In a servo's gear train this pinion drives the output gear and carries the most load of all the pinions. Heights start at the top of the gear below it on the same pin; mm.

- Turns freely on a fixed, hardened 1.2 pin, at up to 430 rpm, greased.
- Drives a 31-tooth steel gear, module 0.3, 20 degrees, shifted inward by 0.45 module to a tip diameter of 9.63, at 6.0 centres, lying from 2.2 to 5.4. The tooth force is 46 N at stall, for moments only.
- Ratio 3.44:1.
- Carries a steel wheel from 0.2 to 1.8 that brings in 70 mN m. The wheel's bore has 9 inward teeth between diameters 2.49 and 3.06; the gaps between them are 0.03 narrower than this pinion's teeth.
- Fixed ceiling at 6.1. Above 1.95 the room round the pin is 3.95 in diameter.
- Our hobs start at module 0.3.
- Yearly need: 1,000,000.

The ratio and centres give nine teeth of module 0.3, just within reach of our hobs. So the blank is turned from brass bar, its bore is sized, and the teeth are hobbed on that bore, which keeps them true to it. Brass also makes the bearing: a 1.22 mm bore runs straight on the hardened pin.

Nine standard teeth would leave only 0.37 mm of metal over the bore and be undercut. Shifted outward by 0.45 module, the root grows to 2.22 mm and the wall to 0.5 mm. I estimate 270 MPa at the root at stall, under the brass's 310, to be tested.

The same teeth run on below the shoulder, turned down to 3.0 mm. The wheel presses onto their flanks there, so the press does not close the bore. At 5.9 mm long, the pinion floats with 0.1 mm at each end.

CAD program (FreeCAD, mm):

```python
"""Pinion C. Z = 0 is its lower end, 0.1 above the brief's zero; the levels in GEAR_C count from the bottom of the servo's case."""

import math
import FreeCAD as App
import Part
from FreeCAD import Vector

STAGE_2 = (0.25, 10, 38, 3.19, 9.8)
STAGE_3 = STAGE_2
STAGE_4 = (0.3, 9, 31, 3.53, 9.63)
PRESSURE_ANGLE, SHIFT, BACKLASH, ROOT_FILLET = 20, 0.45, 0.02, 0.35  # pinions are shifted outward, wheels inward; shift and fillet in modules
PIN_D = 1.2
RUN_PLAY = 0.02
BREAK = 0.1
GEAR_C = dict(wheel=STAGE_3, pinion=STAGE_4, levels=(19.6, 19.7, 21.3, 25.5), bore=PIN_D + RUN_PLAY, spigot=3.0)
HUB_D = 2.08


def polar(radius, angle):
    return Vector(radius * math.cos(angle), radius * math.sin(angle), 0)


def root_d(module, teeth, shift):
    return module * (teeth - 2.5 + 2 * shift)


def half_tooth(radius, module, teeth, shift):
    """Half the angle that an involute tooth takes up at a radius; the flank is radial under the base circle."""
    alpha, pitch_r = math.radians(PRESSURE_ANGLE), module * teeth / 2
    roll = math.acos(min(1, pitch_r * math.cos(alpha) / radius))
    thickness = module * (math.pi / 2 + 2 * shift * math.tan(alpha)) - BACKLASH
    return thickness / (2 * pitch_r) + math.tan(alpha) - alpha - math.tan(roll) + roll


def root_arc(start, end):
    """The arc between two points that leaves the start along Y."""
    chord = end - start
    radius = chord.Length ** 2 / (2 * chord.x)
    center = start + Vector(radius, 0, 0)
    outward = (start - center) + (end - center)
    outward.normalize()
    return Part.Arc(start, center + outward * radius, end).toShape()


def tooth_gaps(module, teeth, shift, tip_d, relief=0):
    """All tooth gaps of a gear, open to the outside and filleted at the root, with a tooth on +X; relief deepens them, in modules."""
    root, rim, blend = root_d(module, teeth, shift) / 2 - relief * module, tip_d / 2 + module / 20, ROOT_FILLET * module
    foot = max(root + blend, module * teeth / 2 * math.cos(math.radians(PRESSURE_ANGLE)))
    gap = lambda r, side: polar(r, side * (math.pi / teeth - half_tooth(r, module, teeth, shift)))
    floor = gap(root + blend, 1).y - blend
    flanks = []
    for side in (-1, 1):
        edges = [root_arc(Vector(root, side * floor, 0), gap(root + blend, side))]
        if foot > root + blend:
            edges.append(Part.LineSegment(gap(root + blend, side), gap(foot, side)).toShape())
        for radii in ((0, 0.1, 0.3), (0.3, 0.6, 1)):
            edges.append(Part.Arc(*[gap(foot + k * (rim - foot), side) for k in radii]).toShape())
        flanks.append(edges)
    bottom = Part.LineSegment(Vector(root, floor, 0), Vector(root, -floor, 0)).toShape()
    mouth = Part.makePolygon([gap(rim, -1), Vector(rim + module, 0, 0), gap(rim, 1)])
    one = Part.Face(Part.Wire(flanks[0] + mouth.Edges + flanks[1][::-1] + [bottom]))
    return [one.rotated(Vector(0, 0, 0), Vector(0, 0, 1), (k + 0.5) * 360 / teeth) for k in range(teeth)]


def turned(profile):
    """A half section from (diameter, z) corners, ready to revolve about Z."""
    points = [Vector(-d / 2, 0, z) for d, z in profile]  # on -X, so that the seam falls in a tooth gap
    return Part.Face(Part.makePolygon(points + points[:1]))


def pinion_profile(gear):
    """The turned blank from its lower end: hub, spigot with a lead-in, shoulder, toothed length."""
    _, seat, shoulder, top = (z - gear["levels"][0] for z in gear["levels"])
    tip, spigot = gear["pinion"][3], gear["spigot"]
    return [(HUB_D, 0), (HUB_D, seat), (spigot - 2 * BREAK, seat), (spigot, seat + BREAK), (spigot, shoulder),
            (tip, shoulder), (tip, top - BREAK), (tip - 2 * BREAK, top)]


gear = GEAR_C

module, teeth, _, tip, _ = gear["pinion"]
profile = pinion_profile(gear)
top = profile[-1][1]
blank = turned([(gear["bore"], 0), *profile, (gear["bore"], top)]).revolve(Vector(0, 0, 0), Vector(0, 0, 1), 360)
part = blank.cut([face.extrude(Vector(0, 0, top)) for face in tooth_gaps(module, teeth, SHIFT, tip)])

result = part
Part.show(result)
```
